Design the clamp that locks a drone's plug-in arm. The arm slides into a round aluminium socket whose mouth is 45.95 mm outside, 24 mm long and slit along one side. Your part stays on that mouth for good and squeezes it shut.

Datum: the arm's axis, at the middle of the mouth. The lock pin is vertical and its axis passes 24 mm to the slit side. It has an 8 mm shoulder, which runs through a 10 mm round notch cut in both the mouth and the arm's end, centred 24.8 mm from the arm's axis, so that the arm stays in even if the clamp is slack. A knob with a 13.5 mm face bears on your part 18 mm above the axis. A threaded bush bears 18 mm below, with a 14 mm flange and a 10.05 mm spigot, 3 mm long, to be pressed in.

The pin is tightened by hand to about 1 N m on an M6 thread, roughly 830 N. Another band begins 15 mm inboard of the mouth. Spray and dust get everywhere. Yearly need: 400.

The part must be flexible round the mouth and stiff at the pin. The ring is therefore 3 mm thick, 52 mm outside on a 46 mm bore, and as long as the mouth, 24 mm. On the slit side it grows into a solid lug, 36 mm high, that reaches 32 mm from the axis and leaves 3.9 mm of metal outside the pin's hole.

A 3 mm slit through lug and ring lets the pin draw the two halves together. The pin's hole is 8.2 mm. Seats 14.5 mm wide are cut at both faces, because the ring would otherwise stand in the way of knob and bush. The lower seat has a 10 mm hole, 3 mm deep, for the bush.

I use 7075 for its strength in the thin ring. It is milled from a block and slit last, so that it stays round while it is bored. It is bonded to the mouth with its slit over the socket's.

The part in build123d (millimetres):

```python
"""Lock collar."""

from functools import cache
from build123d import *

LEAD_IN = 0.5
MOUTH_D = 46
LOCK_D, LOCK_L, LOCK_LUG, LOCK_LUG_R, LOCK_SEAT_D = 52, 24, (32, 18), 6, 14.5
PIN_CLEAR = 8.2
PIN_Y = -24
BUSH_SEAT = 10
BUSH_DEEP = 3
SLIT = 3
UP, DOWN = (Align.CENTER, Align.CENTER, Align.MIN), (Align.CENTER, Align.CENTER, Align.MAX)
ALONG_X, FLIP = Rot(0, 90, 0), Rot(180, 0, 0)


def bore(d, depth):
    Cylinder(d / 2, depth, align=DOWN, mode=Mode.SUBTRACT)


def lead_in(d, size=LEAD_IN):
    Cone(d / 2, d / 2 + size, size, align=DOWN, mode=Mode.SUBTRACT)


def collar_outline():
    """The collar as seen along the arm."""
    with BuildSketch() as outline:
        Circle(LOCK_D / 2)
        Rectangle(LOCK_LUG[0], 2 * LOCK_LUG[1], align=(Align.MAX, Align.CENTER))
        fillet(outline.vertices().group_by(Axis.X)[1], LOCK_LUG_R)
    return outline.sketch


def collar_plan():
    """The collar as seen from above."""
    with BuildSketch() as plan:
        with Locations((0, -LOCK_LUG[0])):
            Rectangle(LOCK_L, 2 * LOCK_D, align=(Align.CENTER, Align.MIN))
        fillet(plan.vertices().group_by(Axis.Y)[0], LOCK_LUG_R)
    return plan.sketch


LOCK_SEATS = [Pos(0, PIN_Y) * side * Pos(0, 0, LOCK_LUG[1]) for side in (Pos(), FLIP)]


@cache
def make_lock_collar():
    with BuildPart() as collar:
        extrude(Plane.YZ * collar_outline(), LOCK_L / 2, both=True)
        extrude(collar_plan(), LOCK_D, both=True, mode=Mode.INTERSECT)
        with Locations(*(ALONG_X * side * Pos(0, 0, LOCK_L / 2) for side in (Pos(), FLIP))):
            bore(MOUTH_D, LOCK_L)
            lead_in(MOUTH_D)
        with Locations(*LOCK_SEATS):
            Cylinder(LOCK_SEAT_D / 2, LOCK_D, align=UP, mode=Mode.SUBTRACT)
            bore(PIN_CLEAR, LOCK_LUG[1])
        with Locations(LOCK_SEATS[1]):
            bore(BUSH_SEAT, BUSH_DEEP)
        Box(2 * LOCK_L, LOCK_D, SLIT, align=(Align.CENTER, Align.MAX, Align.CENTER), mode=Mode.SUBTRACT)
    return collar.part


result = make_lock_collar()
```
